A solar toy's gearbox needs its middle reduction gear, which turns freely on a fixed 2 mm steel shaft. Distances run along the shaft from the gearbox's middle.

- Driver: 10 teeth, module 0.5, 20°, profile shift +0.3, from 1 to 6.8 mm.
- Driven wheel: 41 teeth, module 0.5, shift -0.3, from 8 to 10.5 mm.
- Both turn about one axis, 12.5 mm from the shaft.
- Bosses stop the gear at -4.5 and 11.2 mm. The second has a recess 3.6 mm across and 1.1 mm deep.
- A 20 mm disc on the driver's axis fills -4.0 to -1.7 mm.
- Torque about 1.2 N mm, 780 rpm free at the motor's rated 1.2 V, no lubricant, very little power to lose.
- 200,000 a year.

The centre distance settles the teeth: 2 x 12.5 / 0.5 = 50 in each mesh, so this gear has 40 for the driver and 9 for the driven wheel. The shifts mirror those of the mates, -0.3 and +0.3, which also thickens the small pinion's teeth.

Acetal runs dry on steel with little friction. I mould the gear in one piece and feed it right beside the bore, about 1.3 mm off its axis, so that it shrinks nearly round. The gate sits on a 3.2 mm spigot that turns inside the boss's recess, away from any working face.

The wheel is 1.8 mm thick, with a 0.6 mm recess in its web. A slim sleeve, 4.2 mm at its root and tapering, reaches the far boss and passes the 20 mm disc at about 0.5 mm. The bore is a close 2.1 mm only over the 8 mm under the teeth. Beyond that it opens, so the core pin draws easily.

The model, in CadQuery:

```python
"""Green gear."""

import math
import cadquery as cq

DRAFT = 1
LEAD_IN = 0.3
MODULE, PRESSURE_ANGLE, SHIFT, BACKLASH = 0.5, 20, 0.3, 0.06
PINION_TOOTH, WHEEL_TOOTH = (0.9, 1.4), (1.1, 1.25)  # addendum and dedendum in modules: deep, to stay in mesh through the bearings' play
GREEN_TEETH = 40
GREEN_PINION_TEETH = 9
SHAFT = 2
JOURNAL_PLAY = 0.1
GREEN_BEARING = 8
WEB_R, WEB_RECESS = 8, 0.6
GATE_SPIGOT_D = 3.2
GATE_SPIGOT_L = 0.5
GREEN_FROM = -4.3
GREEN_WHEEL = 4.7
GREEN_PINION = 6.5
GREEN_TO = 11


def polar(length, angle, origin=(0, 0)):
    return origin[0] + length * math.cos(math.radians(angle)), origin[1] + length * math.sin(math.radians(angle))


def stepped_bore(*steps):
    """A hole along z that one core pin forms, from its (diameter, z) at each step."""
    points = [(0, steps[0][1]), *[(d / 2, z) for d, z in steps], (0, steps[-1][1])]
    return cq.Workplane("XZ").polyline(points).close().revolve(360, (0, 0, 0), (0, 1, 0))


def spur(teeth, shift, module=MODULE):
    """Involute teeth; the first points along x. Pinions are shifted out and topped, their wheels shifted in."""
    angle = math.radians(PRESSURE_ANGLE)
    pitch = module * teeth / 2
    addendum, dedendum = PINION_TOOTH if shift > 0 else WHEEL_TOOTH
    base, root, tip = pitch * math.cos(angle), pitch + module * (shift - dedendum), pitch + module * (shift + addendum)

    def half(r):
        local = math.acos(min(base / r, 1))
        thickness = module * (math.pi / 2 + 2 * shift * math.tan(angle)) - BACKLASH
        return math.degrees(thickness / (2 * pitch) + math.tan(angle) - angle - math.tan(local) + local)

    start, step = max(base, root), 360 / teeth
    middle = (start + tip) / 2
    gear = cq.Workplane("XY").moveTo(*polar(root, -half(root)))
    for centre in (k * step for k in range(teeth)):
        if start > root:
            gear = gear.lineTo(*polar(start, centre - half(start)))
        gear = (
            gear.threePointArc(polar(middle, centre - half(middle)), polar(tip, centre - half(tip)))
            .threePointArc(polar(tip, centre), polar(tip, centre + half(tip)))
            .threePointArc(polar(middle, centre + half(middle)), polar(start, centre + half(start)))
        )
        if start > root:
            gear = gear.lineTo(*polar(root, centre + half(root)))
        gear = gear.threePointArc(polar(root, centre + step / 2), polar(root, centre + step - half(root)))
    return gear.close()


wheel = spur(GREEN_TEETH, -SHIFT).extrude(GREEN_PINION - GREEN_WHEEL).translate((0, 0, GREEN_WHEEL))
pinion = spur(GREEN_PINION_TEETH, SHIFT).extrude(GREEN_TO - GREEN_PINION).translate((0, 0, GREEN_PINION))
recess = cq.Workplane("XY", origin=(0, 0, GREEN_WHEEL)).circle(WEB_R).circle(3.2).extrude(WEB_RECESS)
sleeve = cq.Workplane("YX", origin=(0, 0, GREEN_WHEEL)).circle(2.1).extrude(GREEN_WHEEL - GREEN_FROM, taper=DRAFT)
# carries the gate, inside the boss's recess
spigot = cq.Workplane("XY", origin=(0, 0, GREEN_TO)).circle(GATE_SPIGOT_D / 2).extrude(GATE_SPIGOT_L)

d, end = SHAFT + JOURNAL_PLAY, GREEN_TO + GATE_SPIGOT_L
bore = stepped_bore(
    (d + 0.7, GREEN_FROM),
    (d + 0.4, GREEN_FROM + 0.2),
    (d + 0.2, end - GREEN_BEARING - LEAD_IN),
    (d, end - GREEN_BEARING),
    (d, end),
)

result = wheel.union(pinion).cut(recess).union(sleeve).union(spigot).cut(bore)
```
